In one of a toy's two track drives the motor sits too far from the gear train, and this gear carries its motion across without changing the train's ratio. It runs loose on a fixed 2 mm steel shaft between two walls 4.7 mm apart; from a datum 0.2 mm inside the outer wall, the driven wheel (32 teeth, module 0.5, 20°, profile shift -0.3) covers 0 to 2.4 mm at a centre distance of 15.85 mm, and on the opposite side the motor pinion (10 teeth, shift +0.3) covers 0.1 to 4.4 mm at 10.65 mm. The pinion turns at up to 11,000 rpm and pushes with 1.4 N at a stall, the box is greased, and 200,000 gears are needed a year.

Both centre distances fit 32 unshifted teeth: 16 - 0.15 = 15.85 mm to the wheel and 10.5 + 0.15 = 10.65 mm to the pinion. The teeth are 2.4 mm wide, like the wheel that they drive.

Speed matters more than strength here. The gear turns at about 3,400 rpm, and the two tooth forces add up to only 2.8 N on the shaft. Moulded acetal slides on steel without a bush; the bore is 2.15 mm.

A 4.6 mm hub lengthens the bore to 4.3 mm. That steadies the gear against tilting and leaves 0.4 mm of end play between the walls. A recess 0.9 mm deep thins the web to 1.5 mm, so that thick plastic between hub and rim doesn't pull the teeth out of round.

The model, in CadQuery:

```python
"""Transfer gear. The datum near the outer wall is z = 0, and the gear runs from there toward -Z, to the inner wall."""

import math
import cadquery as cq

MODULE = 0.5
PRESSURE_ANGLE = 20
BACKLASH = 0.1
WHEEL_TEETH = 32
WHEEL_WIDTH = 2.4
SHAFT_BORE = 2.15


def polar(r, angle):
    return r * math.cos(math.radians(angle)), r * math.sin(math.radians(angle))


def gear(teeth):
    """Involute teeth, one of them on +X."""
    angle, pitch = math.radians(PRESSURE_ANGLE), MODULE * teeth / 2
    base, root, tip = pitch * math.cos(angle), pitch - 1.25 * MODULE, pitch + MODULE
    thickness = MODULE * math.pi / 2 - BACKLASH / 2

    def half(r):
        roll = math.acos(min(base / r, 1))
        return math.degrees(thickness / (2 * pitch) + math.tan(angle) - angle - math.tan(roll) + roll)

    flank = (base + tip) / 2
    outline = cq.Workplane("XY").moveTo(*polar(base, -half(base)))
    for middle in (360 * k / teeth for k in range(teeth)):
        outline = (
            outline
            .threePointArc(polar(flank, middle - half(flank)), polar(tip, middle - half(tip)))
            .lineTo(*polar(tip, middle + half(tip)))
            .threePointArc(polar(flank, middle + half(flank)), polar(base, middle + half(base)))
            .threePointArc(polar(root, middle + 180 / teeth), polar(base, middle + 360 / teeth - half(base)))
        )
    return outline.close()


wheel = gear(WHEEL_TEETH).extrude(-WHEEL_WIDTH)
hub = cq.Workplane("XY", origin=(0, 0, -WHEEL_WIDTH)).circle(4.6 / 2).extrude(WHEEL_WIDTH - 4.3)
recess = cq.Workplane("XY").circle(12.4 / 2).circle(5 / 2).extrude(-0.9)
bore = cq.Workplane("XY").circle(SHAFT_BORE / 2).extrude(-4.3)

result = wheel.union(hub).cut(recess).cut(bore)
```
